Cables enter a flameproof robot through glands on its two wiring boxes. Each box has three side entries, and each entry needs a threaded mouth.

- The box is of aluminium 6061, and its wall is 13 mm thick there, with a 32 mm hole for the part.
- The mouth takes bought glands, plugs or a charging socket, all M25 x 1.5. Their threads are 9 to 10 mm long. The glands measure 34 mm across flats.
- At least five full turns must engage, as the thread is a flame path.
- Two entries lie side by side, 56 mm between centres, and a spanner has to get at both.
- Test pressure is 1.2 MPa. The cable must not rub on a sharp edge inside.
- Outdoors, IP65.
- 600 a year.

It has to become one gas-tight piece with an aluminium wall, so I turn it from 6061-T6 and weld it in.

A 31.8 mm spigot, 8 mm deep, centres it in the hole. The shoulder behind it, 38 mm across, covers the hole's edge and gives the weld a corner. The boss stands 35 mm out of the wall.

M25 x 1.5 is cut 15 mm deep from the outer face, so the longest plug doesn't bottom, and a 9 mm gland thread still engages more than five turns. Behind it the bore narrows to 23.5 mm, with a 1 mm chamfer at the inner mouth for the cable's sake.

The wall outside the thread is 6.5 mm. Two neighbours leave 18 mm between them. The test pressure pushes a plug with about 590 N, which the thread carries easily.

The part in OpenSCAD (millimetres):

```openscad
// Side boss.

$fn = 96;

ENTRY_PITCH = 1.5;  // cable entries M16, M20 and M25 to IEC 60423
LEAD = 0.5;  // lead-in chamfers
WELD_PLAY = 0.2;
ENTRY_L = 35;
ENTRY_SEAT = 32;

thread = 25;
d = 38;
seat = ENTRY_SEAT;
length = ENTRY_L;
deep = 8;

core = thread - ENTRY_PITCH;

module boss() {
    spigot = seat - WELD_PLAY;
    rotate_extrude()
        polygon([
            [core / 2, 1 - deep],
            [core / 2 + 1, -deep],
            [spigot / 2 - LEAD, -deep],
            [spigot / 2, LEAD - deep],
            [spigot / 2, 0],
            [d / 2, 0],
            [d / 2, length - 1],
            [d / 2 - 1, length],
            [thread / 2, length],
            [thread / 2, length - 15],
            [core / 2, length - 15]
        ]);
}

boss();
```
